Behind a drone's camera, between two plates with inner faces 20 mm apart, a holder must carry a 10 mm capacitor and an 11 x 18 x 3 mm radio receiver. It hangs from a cross standoff whose axis is the datum: 6 mm in diameter and knurled over 6.6 mm at each end, with a smooth 5 mm waist between. Each plate also has a 3.2 mm hole 26.6 mm behind the axis and 0.6 mm below it. The plates float on rubber, so the holder must stay at least 0.6 mm clear of the deck, which lies 6.1 mm below the axis. Another standoff limits the height to 16 mm above the axis at the rear, and the camera's mounts pass 7 mm ahead of the axis. The capacitor is held by a 2.5 mm cable tie. Make 200 a year.

Height is short, so the receiver lies flat below and the capacitor rests in a shallow round cradle above it. The can's top comes 11.7 mm above the axis.

It is printed in PETG, standing on its rear end, so the cradle and the 11.6 x 3.4 mm receiver pocket print upright. The pocket is 20 mm deep and open at the rear, with a 1.2 mm floor and at least as much roof. The pocket alone wouldn't keep the receiver from sliding out again, so the builder secures it with a dab of neutral-cure silicone across the 2 mm of pocket left behind it, touching both the receiver and the pocket's walls. This silicone gives off no acid that would attack the board. It needs a day to cure before the drone flies, and is cut away to change the receiver.

The front boss has a 6.3 mm bore with three ribs closing to 5.92 mm, which crush onto the knurl. A 3 mm peg enters each plate by 2 mm and stops the holder from turning. Side stops 19.8 mm across keep it centred.

The cable tie has its own tunnel above the pocket's roof, so it can't squeeze the receiver. The sole clears the deck by 0.8 mm.

The part in build123d (millimetres):

```python
"""Capacitor holder, drawn in its place in the drone: nose toward -y, floor at z = 0.
The standoff's axis, the brief's datum, runs along x at y = -65, z = 14.6."""

from build123d import *

DECK_T = 2.5
CAMERA_W = 20
BOTTOM_Z = 6  # over the floor
ARM_Z = BOTTOM_Z + DECK_T
SLIP, PUSH = 0.3, 0.2  # play of a printed piece: to slide, and to push on
RIBS, RIB_R = 3, 1  # crush ribs, by which a printed bore grips
FLOAT = 0.8  # room all round the soft-mounted camera cage
POST_BORE, POST_GRIP = 6.3, 5.92  # a printed eye, and the circle inside its ribs
INNER_POST = (-65, 14.6)
HOLDER_SOLE, HOLDER_TOP, HOLDER_HALF, HOLDER_REAR = ARM_Z + FLOAT, 20, 7, -37  # it hangs in the cage, clear of the deck
BOSS_HALF, BOSS_FRONT, BOSS_REAR = 7.2, -70, -61
CAPACITOR_D, CAPACITOR_Z = 10, 21.3  # 10 mm can
RECEIVER_W, RECEIVER_H, RECEIVER_L, HOLDER_FLOOR = 11.6, 3.4, 20, 1.2  # for an 11 x 18 x 3 receiver; floor and roof are alike
TIE_W, TIE_H, TIE_Y, TIE_BAY = 3, 1.6, -49, 7.4  # tunnel for a 2.5 mm cable tie, between the receiver's roof and the can
FURROW_W, FURROW_DEEP = 1, 0.6
STOP_L, STOP_H = 4, 4  # side stops keep it midway between the camera plates
PEG_AT, PEG_D, PEG_L = (HOLDER_REAR - 1.4, 14), 3, 2  # a peg in each plate keeps it from turning on its standoff
ON_FOOT = (Align.CENTER, Align.CENTER, Align.MIN)


def outline(corners, plane=Plane.XY):
    """A sketch through corners (x, y, radius)."""
    with BuildSketch(plane) as sketch:
        Polygon(*[corner[:2] for corner in corners], align=None)
        for x, y, radius in corners:
            if radius:
                fillet(sketch.vertices().sort_by_distance((x, y, 0))[0], radius)
    return sketch.sketch


def ribbed_bore(d, grip, plane):
    """A sketch of a printed bore, with crush ribs that reach in to the grip's diameter."""
    with BuildSketch(plane) as sketch:
        Circle(d / 2)
        with PolarLocations(grip / 2 + RIB_R, RIBS, 90):
            Circle(RIB_R, mode=Mode.SUBTRACT)
    return sketch.sketch


boss = [(BOSS_FRONT, HOLDER_SOLE, 2.5), (BOSS_REAR, HOLDER_SOLE, 0), (BOSS_REAR, HOLDER_TOP, 0), (BOSS_FRONT, HOLDER_TOP, 0.8)]
rear, pocket = Plane.XZ.offset(-HOLDER_REAR), HOLDER_SOLE + HOLDER_FLOOR
tunnel = pocket + RECEIVER_H + HOLDER_FLOOR
with BuildPart() as holder:
    with Locations(Plane((0, *PEG_AT), z_dir=(1, 0, 0))):
        Cylinder(PEG_D / 2, CAMERA_W + 2 * PEG_L)
    chamfer(holder.edges().filter_by(GeomType.CIRCLE), SLIP)
    split(bisect_by=rear)
    with Locations((0, HOLDER_REAR, PEG_AT[1])):
        Box(CAMERA_W - PUSH, STOP_L, STOP_H, align=(Align.CENTER, Align.MAX, Align.CENTER))
    with BuildSketch(rear):
        with Locations((0, HOLDER_SOLE)):
            Rectangle(2 * HOLDER_HALF, HOLDER_TOP - HOLDER_SOLE, align=(Align.CENTER, Align.MIN))
    extrude(amount=HOLDER_REAR - BOSS_REAR)
    with BuildSketch(rear):
        with Locations((0, CAPACITOR_Z)):
            Circle(CAPACITOR_D / 2)
    extrude(amount=HOLDER_REAR - BOSS_REAR, mode=Mode.SUBTRACT)
    extrude(outline(boss, Plane.YZ), BOSS_HALF, both=True)
    with BuildSketch(rear):
        with Locations((0, pocket)):
            Rectangle(RECEIVER_W, RECEIVER_H, align=(Align.CENTER, Align.MIN))
    extrude(amount=RECEIVER_L, mode=Mode.SUBTRACT)  # leaves 2 mm behind the receiver, for the silicone that holds it in
    extrude(ribbed_bore(POST_BORE, POST_GRIP, Plane.YZ.shift_origin((0, *INNER_POST))), BOSS_HALF, both=True, mode=Mode.SUBTRACT)
    with BuildSketch(Plane.YZ):
        with Locations((TIE_Y, tunnel)):
            Rectangle(TIE_W, TIE_H, align=(Align.CENTER, Align.MIN))
    extrude(amount=BOSS_HALF, both=True, mode=Mode.SUBTRACT)
    with Locations((0, TIE_Y, tunnel)):  # under the can the tunnel lies open
        Box(TIE_BAY, TIE_W, CAPACITOR_D, align=ON_FOOT, mode=Mode.SUBTRACT)
    with Locations((0, BOSS_FRONT, HOLDER_TOP)):
        Box(FURROW_W, 2 * FURROW_DEEP, 2 * (HOLDER_TOP - HOLDER_SOLE), mode=Mode.SUBTRACT)
    with BuildSketch(Plane.YZ):
        with Locations((BOSS_FRONT + TIE_W, HOLDER_TOP + TIE_W - FURROW_DEEP)):
            Circle(TIE_W)
    extrude(amount=RECEIVER_W / 2, both=True, mode=Mode.SUBTRACT)
    with Locations((0, HOLDER_REAR, CAPACITOR_Z - CAPACITOR_D / 2)):
        Box(FURROW_W, HOLDER_REAR - BOSS_REAR, FURROW_DEEP, align=(Align.CENTER, Align.MAX, Align.CENTER), mode=Mode.SUBTRACT)

result = holder.part
```
